The main casing of a sewer robot's arm, 40 a year, keeps a worm drive and electronics dry and gives a 12 mm air hose room for its slack in the wet. With x from the arm's mid-plane, y from the lift axis (ahead negative) and z from the roll axis, it turns at z 13 on a 25 mm shaft in two 25 x 42 x 9 bearings, from x ±33 outward, round cheeks that reach x ±27. The tilting cutter unit bolts on at x 41 with five M6 screws between y −222 and −48 and a 6 mm dowel at y −100, z −48; the worm drive, 32 mm square with 2.9 kN of thrust, lies at x −49.5, z −29 on M4 screws at y ±25.5, z −41 and −17. A cover closes the dry side at x −66, on M5 screws at y −72 and −158, z −5, and an M4 at y 34, z −10; these and the drive's screws come in from the wet, so each has a sealing ring under its head. A camera bracket (M5 at x −40, y −225 and −245, z 60.5, and an M6 knob at y −255, z −43) and a skid (M5 at x ±37.5, y −58 and −186, z −61) hang from it, all within 100 mm of the roll axis.

Wet and dry must lie side by side, so I cut two pockets from opposite sides of one 6061 block. A 9.5 mm wall remains between them. The dry side is 32.5 mm deep and takes drive and board; a groove round its rim holds a 1.5 mm seal cord. The wet bay is 65 mm deep, and an 18 mm slot in its front lets the hose rise and fall.

One block keeps both pivot bearings and the worm's seat in fixed relation. The worm drive fits over a raised pad, 39.9 x 9.9 x 2.5 mm, which sets the gears' centre distance and takes the thrust, so the M4 screws only hold it down.

At the rear the housing forks round the cheeks with 1 mm each side. A web runs forward along one side for the camera bracket, and a hollow keel below gives the skid's screws solid metal. The housing is anodised against sewage.

CAD program (build123d, mm):

```python
"""Lift housing."""

import math
from build123d import *

RIGHT = (1, 0, 0)
LEFT = (-1, 0, 0)
BACK = (0, 1, 0)
FRONT = (0, -1, 0)
UP = (0, 0, 1)
SIDES = (-1, 1)
CUT = Mode.SUBTRACT
PIVOT_Z = 13
G1_8, G1_4, G1_2, G3_4 = 9.728, 13.157, 20.955, 26.441  # ISO 228 pipe threads
PITCH = {2: 0.4, 3: 0.5, 4: 0.7, 5: 0.8, 6: 1, 8: 1.25, 12: 1.5, 14: 2, 20: 1.5, G1_8: 0.907, G1_4: 1.337, G1_2: 1.814, G3_4: 1.814}
TAP_DRILL = {2: 1.6, 3: 2.5, 4: 3.3, 5: 4.2, 6: 5, 8: 6.8, 12: 10.5, 14: 12, 20: 18.5, G1_8: 8.8, G1_4: 11.8, G1_2: 19, G3_4: 24.5}
CLEARANCE = {2: 2.4, 3: 3.4, 4: 4.5, 5: 5.5, 6: 6.6, 8: 9}
TIGHT = 0.02  # a dowel's hole is so much under its size
DRILL_POINT = 0.18  # height of a 140 degree point, in diameters
GROOVE = {1.5: (2.1, 1.1), 2: (2.7, 1.5)}  # O-ring cord: width and depth of its groove


def facing(point, out):
    """A place whose z axis points along out."""
    across = {RIGHT: BACK, LEFT: FRONT, BACK: LEFT}.get(out, RIGHT)
    return Location(Plane(point, x_dir=across, z_dir=out))


def box(u0, u1, v0, v1, corner=0):
    return [(u0, v0, corner), (u1, v0, corner), (u1, v1, corner), (u0, v1, corner)]


def symmetric(half):
    """The right half of an outline, with its mirror image."""
    return [*half, *[(-p[0], *p[1:]) for p in reversed(half)]]


def corner_of(before, at, after, size):
    """Start, middle and end of a rounded corner; a chamfer has no middle."""
    a, b = (before - at).normalized(), (after - at).normalized()
    half = math.radians(a.get_angle(b)) / 2
    reach = size / math.tan(half) if size > 0 else -size
    middle = at + (a + b).normalized() * size * (1 / math.sin(half) - 1) if size > 0 else None
    return at + a * reach, middle, at + b * reach


def runs(points):
    """A closed outline as its lines (start, None, end) and arcs (start, middle, end)."""
    spots = [Vector(p[:2]) for p in points]
    corners = [corner_of(spots[k - 1], spots[k], spots[(k + 1) % len(spots)], p[2]) if any(p[2:]) else (spots[k], None, spots[k]) for k, p in enumerate(points)]
    both = [run for this, following in zip(corners, corners[1:] + corners[:1]) for run in (this, (this[2], None, following[0]))]
    return [run for run in both if (run[2] - run[0]).length > 1e-6]


def outline(points, plane=Plane.XY):
    with BuildSketch(plane) as sketch:
        with BuildLine():
            for start, middle, end in runs(points):
                Line(start, end) if middle is None else ThreePointArc(start, middle, end)
        make_face()
    return sketch.sketch


def across(axis, at):
    """The sketch plane across an axis: x shows (y, z), y shows (x, z), z shows (x, y)."""
    return {"x": Plane.YZ.offset(at), "y": Plane.XZ.offset(-at), "z": Plane.XY.offset(at)}[axis]


def slab(axis, points, start, end, mode=Mode.ADD):
    """Extrudes an outline along an axis."""
    extrude(outline(points, across(axis, start)), amount=end - start, dir={"x": RIGHT, "y": BACK, "z": UP}[axis], mode=mode)


def boss(axis, centres, d, start, end, mode=Mode.ADD):
    """Extrudes circles along an axis."""
    with BuildSketch(across(axis, start)) as sketch:
        with Locations(*centres):
            Circle(d / 2)
    extrude(sketch.sketch, amount=end - start, dir={"x": RIGHT, "y": BACK, "z": UP}[axis], mode=mode)


def turned(section, mode=Mode.ADD):
    revolve(outline(section, Plane.XZ), Axis.Z, mode=mode)


def bores(points, out, *steps):
    """Stepped holes: (diameter, depth) from the face inward, the last closed on the axis."""
    with BuildPart(mode=Mode.PRIVATE) as tool:
        wall = [(d / 2, -depth) for d, depth in steps]
        turned([(0, wall[0][1]), *wall, *([(0, wall[-1][1])] if wall[-1][0] else [])])
    with Locations(*[facing(p, out) for p in points]):
        add(tool.part, mode=CUT)


def drilled(points, out, d, depth):
    bores(points, out, (d, 0), (d, depth))


def blind(points, out, d, depth, lead_in=0):
    mouth = [(d + 2 * lead_in, 0), (d, lead_in)] if lead_in else [(d, 0)]
    bores(points, out, *mouth, (d, depth), (0, depth + DRILL_POINT * d))


def tapped(points, out, d, grip):
    """A blind thread for a screw that enters by grip."""
    depth, core = round(grip + 1.55 * PITCH[d], 1), TAP_DRILL[d]
    bottom = round(depth + 1.6 * PITCH[d], 1)
    bores(points, out, (d, 0), (d, depth), (core, depth), (core, bottom), (0, bottom + DRILL_POINT * core))


def countersunk(points, out, d, depth):
    """For ISO 10642 heads."""
    bores(points, out, (2.24 * d, 0), (CLEARANCE[d], (2.24 * d - CLEARANCE[d]) / 2), (CLEARANCE[d], depth))


def seal_groove(axis, path, cord, face, inward):
    """An O-ring groove along a closed path; inward is +1 or -1 along the axis."""
    width, depth = GROOVE[cord]
    middle = outline(path).face().outer_wire()
    with BuildSketch(across(axis, face)) as groove:
        add(Face(middle.offset_2d(width / 2), [middle.offset_2d(-width / 2)]))
    extrude(groove.sketch, amount=depth * inward, dir={"x": RIGHT, "y": BACK, "z": UP}[axis], mode=CUT)


CARRIER_SCREWS = [(a * 12, b * 25.5) for a in SIDES for b in SIDES]
REGISTER_X, REGISTER_HALF, REGISTER_R = (-11, -1), 20, 3.5  # the worm drive's pocket, which fits over a pad on the housing's floor: the pad locates the worm and takes its thrust
REGISTER_HEIGHT = 2.5
REGISTER_PLAY = 0.04
LIFT_CENTRES = 42


def register_pad(y, z, toward):
    """The pad's outline on a housing, by the middle of the worm; toward is +1 if the wheel lies above it, else -1."""
    half = REGISTER_HALF - REGISTER_PLAY
    return box(y - half, y + half, z + toward * (REGISTER_X[0] + REGISTER_PLAY), z + toward * (REGISTER_X[1] - REGISTER_PLAY), REGISTER_R - REGISTER_PLAY)


ARM_NEAR, ARM_FAR, ARM_FRONT, ARM_REAR, ARM_Z = -66, 41, -230, 44, 54
NOTCH_X, NOTCH_Y, LUG_R = 28, -40, 26  # the fork round the cheeks
LIFT_FLOOR, BAY_FLOOR = -33.5, -24
LIFT_WORM_Z = PIVOT_Z - LIFT_CENTRES
LIFT_POCKET = box(ARM_FRONT + 8, ARM_REAR - 5.5, -48.5, 48.5, 6.5)
LIFT_SEAL = box(ARM_FRONT + 5, ARM_REAR - 2.8, -51.2, 51.2, 8)
POSTS = [(y, -5) for y in (-72, -158)]  # they carry the cover's screws
TAIL_SCREW, TAIL_X = (34, -10), -57  # a third holds the cover's thin end on its seal
TAIL_RELIEF = 0.3  # under the cover's boss, so that this screw draws the cover onto the rim beside it
TAIL_LOBE = [(TAIL_SCREW[0] + y, TAIL_SCREW[1] + z, *corner) for z, y, *corner in symmetric([(4.3, -4.3, 4.3), (4.3, 4.5, 4.5), (10, 4.5), (10, 6)])]
TRUNK_SOCKET, TILT_SOCKET, CAMERA_SOCKET = (-104, -5.5), (-190, -22), (-57, 20)  # sealed plugs part the arm's modules
HOSE_IN, TRUNK_IN = (0, -18), (-6, 32)  # x and z of the holes in the bay's rear wall
HOSE_SLOT, HOSE_SLOT_END = box(-4, 14, -42, ARM_Z + 10, 8.5), -180  # the hose rises and falls in it as the head tilts
ARM_BOARD_AT = (LIFT_FLOOR - 3, -134, 24.5)
ARM_BOARD_HOLES = [(a * 71, b * 17) for a in SIDES for b in SIDES]
ARM_BOARD_SCREWS, ARM_BOARD_GRIP = [(LIFT_FLOOR, ARM_BOARD_AT[1] + u, ARM_BOARD_AT[2] + v) for u, v in ARM_BOARD_HOLES], 5.4
WEB_X, WEB_FRONT, RAIL_Z = -40, -264, 68  # the web that carries the camera
BRACKET_SCREWS, KNOB_AT = [(-225, 60.5), (-245, 60.5)], (-255, -43)
KEEL_X, KEEL_HEIGHT, SKID_SCREWS = 37.5, 14, [(-58, -61), (-186, -61)]
ARM_SCREWS, ARM_DOWEL = [(-222, -47), (-156, 48), (-156, -48), (-48, 40), (-48, -40)], (-100, -48)
PIVOT_SEAT = 41.98
SEALED_SEAT = [(PIVOT_SEAT + 1, 0), (PIVOT_SEAT, 0.5), (PIVOT_SEAT, 8.5), (37, 8.5), (37, 9), (28.2, 9), (28.2, 11.5), (25.3, 11.5)]  # a 6905 that stands 0.5 proud, over an O-ring 25 x 2

with BuildPart() as housing:
    slab("x", box(ARM_FRONT, ARM_REAR, -ARM_Z, ARM_Z, 5), ARM_NEAR, -NOTCH_X)
    slab("x", [(ARM_FRONT, -ARM_Z, 5), (NOTCH_Y, -ARM_Z), (NOTCH_Y, ARM_Z), (ARM_FRONT, ARM_Z, 5)], -NOTCH_X, ARM_FAR)
    slab("x", [(NOTCH_Y, PIVOT_Z - LUG_R), (LUG_R, PIVOT_Z - LUG_R, LUG_R), (LUG_R, PIVOT_Z + LUG_R, LUG_R), (NOTCH_Y, PIVOT_Z + LUG_R)], NOTCH_X, ARM_FAR)
    slab("x", [(WEB_FRONT, -ARM_Z, 5), (-200, -ARM_Z), (-100, 0), (-100, ARM_Z), (-125, ARM_Z, 30), (-205, RAIL_Z, 30), (WEB_FRONT, RAIL_Z, 5)], WEB_X, WEB_X + 10)
    slab("z", box(-KEEL_X, KEEL_X, -200, -44, 5), -ARM_Z - KEEL_HEIGHT, -ARM_Z)
    slab("z", box(-24, 24, -192, -52, 9), -ARM_Z - KEEL_HEIGHT, -ARM_Z, CUT)
    slab("x", LIFT_POCKET, ARM_NEAR, LIFT_FLOOR, CUT)
    boss("x", [(0, PIVOT_Z)], 2 * LUG_R, -41.5, LIFT_FLOOR)
    slab("x", register_pad(0, LIFT_WORM_Z, 1), LIFT_FLOOR - REGISTER_HEIGHT, LIFT_FLOOR)
    boss("x", POSTS, 12, ARM_NEAR, LIFT_FLOOR)
    slab("x", TAIL_LOBE, TAIL_X + TAIL_RELIEF, LIFT_FLOOR)
    slab("x", box(-216, -56, -42, 42, 11), BAY_FLOOR, ARM_FAR, CUT)  # wet bay for the hose's slack
    bores([(-41.5, 0, PIVOT_Z)], LEFT, *SEALED_SEAT, (25.3, 41.5 - NOTCH_X))
    bores([(41.5, 0, PIVOT_Z)], RIGHT, (46.2, 0), (46.2, 0.5 + GROOVE[1.5][1]), (PIVOT_SEAT, 0.5 + GROOVE[1.5][1]), *SEALED_SEAT[2:], (25.3, 41.5 - NOTCH_X))
    seal_groove("x", LIFT_SEAL, 1.5, ARM_NEAR, 1)
    drilled([(ARM_FAR, CARRIER_SCREWS[2][1], LIFT_WORM_Z + CARRIER_SCREWS[2][0])], RIGHT, 17, ARM_FAR - NOTCH_X)  # way for countersink and key
    countersunk([(-NOTCH_X, y, LIFT_WORM_Z + z) for z, y in CARRIER_SCREWS], RIGHT, 4, -NOTCH_X - LIFT_FLOOR)
    countersunk([(-NOTCH_X, *TAIL_SCREW)], RIGHT, 4, -NOTCH_X - TAIL_X)
    drilled([(BAY_FLOOR, y, z) for y, z in POSTS], RIGHT, CLEARANCE[5], BAY_FLOOR - ARM_NEAR)
    drilled([(BAY_FLOOR, y, z) for y, z in (TRUNK_SOCKET, TILT_SOCKET)], RIGHT, 12, BAY_FLOOR - LIFT_FLOOR)  # sockets M12 x 1.5
    drilled([(CAMERA_SOCKET[0], ARM_FRONT, CAMERA_SOCKET[1])], FRONT, 12, 8)
    slab("y", HOSE_SLOT, ARM_FRONT, HOSE_SLOT_END, CUT)
    drilled([(HOSE_IN[0], NOTCH_Y, HOSE_IN[1])], BACK, 20.1, 16)  # these two take bushes
    drilled([(TRUNK_IN[0], NOTCH_Y, TRUNK_IN[1])], BACK, 14.1, 22)
    tapped(ARM_BOARD_SCREWS, LEFT, 3, ARM_BOARD_GRIP)
    drilled([(WEB_X, y, z) for y, z in BRACKET_SCREWS], LEFT, 5, 10)  # M5
    drilled([(WEB_X, *KNOB_AT)], LEFT, 6, 10)  # M6
    for side, out in zip(SIDES, (LEFT, RIGHT)):
        tapped([(side * KEEL_X, y, z) for y, z in SKID_SCREWS], out, 5, 7.5)
    tapped([(ARM_FAR, y, z) for y, z in ARM_SCREWS], RIGHT, 6, 15)
    blind([(ARM_FAR, *ARM_DOWEL)], RIGHT, 6 - TIGHT, 8.2)

result = housing.part
```
